The operator's keyboard goes on the front of a console column, below the buttons. Please design what carries it.

Datum: middle of the column's front face at its lower edge; x to the right, y up.
- Column: 100 wide, 88 of it flat, with two M4 threads at x ±30, y 34.
- Button plate: 92 wide, 1.5 thick, its corners rounded to 9, from y 42 upward. It must stay accessible.
- Keyboard: 355 x 135 x 13, 0.6 kg, with two M4 threads in its underside, 240 apart on its middle line.

The operator stands. A hand may lean on the keyboard's middle with 100 N. Space in front is free for 250 mm, for 220 mm to the right and for 200 mm to the left, where a clamp knob of the console's pole stands. The column is painted white. 25 a year.

One bent sheet does it: an upright lip against the column and a shelf in front. I cut it from 3 mm S235, fold it once and powder-coat it white.

The shelf is 370 wide and 180 deep, and falls 14 degrees toward the operator, which suits hands that come from above. The keyboard sits 20 to the right of the column's middle and 10 to the right of the shelf's, so it overhangs the right edge by 2.5 mm. It is held from below through two holes.

The load acts about 111 mm in front of the column, so 100 N makes 11.1 N m. The column's flat face backs only 88 mm of the lip, which gives 132 mm³ and 84 MPa. S235 bears 235 MPa. In 1.5 mm sheet it would be about 336 MPa and the shelf would bend.

The lip reaches y 58, with a rounded notch that clears the button plate by 1 mm. Its two screws sit below the notch.

The shelf's two front corners and the lip's two upper outer corners are rounded to 10 mm: the operator stands right at them, and square ones would be points of 3 mm steel. The lip's two upper corners beside the notch, just below the buttons, are rounded to 5 mm, as the notch's sides are straight for only 8 mm there.

The model, in CadQuery:

```python
"""Keyboard shelf. x and y are the brief's; z points to the operator, from the lip's front face. The column's face is at z = -3."""

import math
import cadquery as cq


def pm(size, about=0):
    return (about - size, about + size)


CLEARANCE = {2: 2.4, 3: 3.4, 4: 4.5, 5: 5.5, 6: 6.6, 8: 9, 10: 11, 12: 13.5}
CONSOLE_T = 3
KEYPAD_SIZE = (92, 188, 1.5)
KEYPAD_Z = 42
SHELF_X, SHELF_Z, SHELF_DEPTH, SHELF_SLOPE = (-175, 195), (19, 58), 180, 14
SHELF_SCREWS = [(x, 34) for x in pm(30)]
KEYBOARD_AT = (20, -108)
KEYBOARD_SCREWS = [(x, KEYBOARD_AT[1]) for x in pm(120, KEYBOARD_AT[0])]
CORNER_R, NOTCH_R = 10, 5  # no square corners where the operator stands, nor below the buttons

t, angle = CONSOLE_T, 90 - SHELF_SLOPE
turn = math.radians(angle)
bend = SHELF_Z[0] + 2 * t * math.tan(turn / 2)
# Depth is measured on the outside, from where the faces would meet.
leg = SHELF_DEPTH - 2 * t * math.tan(turn / 2)


def point(r, f, on=0):
    """A point (y, z) at radius r and fraction f of the bend, then that far on along the shelf."""
    return (
        bend - r * math.sin(f * turn) - on * math.cos(turn),
        t - r * math.cos(f * turn) + on * math.sin(turn),
    )


# The lip and the shelf, folded with an inner radius of t
shelf = (
    cq.Workplane("YZ", origin=(SHELF_X[0], 0, 0))
    .moveTo(SHELF_Z[1], -t)
    .lineTo(bend, -t)
    .threePointArc(point(2 * t, 0.5), point(2 * t, 1))
    .lineTo(*point(2 * t, 1, leg))
    .lineTo(*point(t, 1, leg))
    .lineTo(*point(t, 1))
    .threePointArc(point(t, 0.5), point(t, 0))
    .lineTo(SHELF_Z[1], 0)
    .close()
    .extrude(SHELF_X[1] - SHELF_X[0])
)

# the shortest edges, at the shelf's front and the lip's top
shelf = (
    shelf.edges()
    .filter(lambda e: e.geomType() == "LINE" and abs(e.Length() - t) < 1e-3)
    .fillet(CORNER_R)
)

notch_x = KEYPAD_SIZE[0] / 2 + 1
notch_y = (KEYPAD_Z - 1, SHELF_Z[1] + 20)
notch = (
    cq.Workplane("XY", origin=(0, sum(notch_y) / 2, -t))
    .rect(2 * notch_x, notch_y[1] - notch_y[0])
    .extrude(t)
    .edges("|Z")
    .fillet(9)
)
shelf = shelf.cut(notch)
shelf = (
    shelf.edges("|Z")
    .edges(cq.selectors.BoxSelector(
        (-notch_x - 1, SHELF_Z[1] - 1, -t - 1),
        (notch_x + 1, SHELF_Z[1] + 1, 1),
    ))
    .fillet(NOTCH_R)
)

SHELF_TOP = cq.Workplane(
    "XY", origin=(0, SHELF_Z[0] + CONSOLE_T * math.tan(math.radians(45 - SHELF_SLOPE / 2)), 0)
).transformed(rotate=(SHELF_SLOPE - 90, 0, 0))

shelf = (
    shelf.copyWorkplane(cq.Workplane("XY"))
    .pushPoints(SHELF_SCREWS)
    .hole(CLEARANCE[4], t)
    .copyWorkplane(SHELF_TOP)
    .pushPoints(KEYBOARD_SCREWS)
    .hole(CLEARANCE[4], t)
)

result = shelf
```
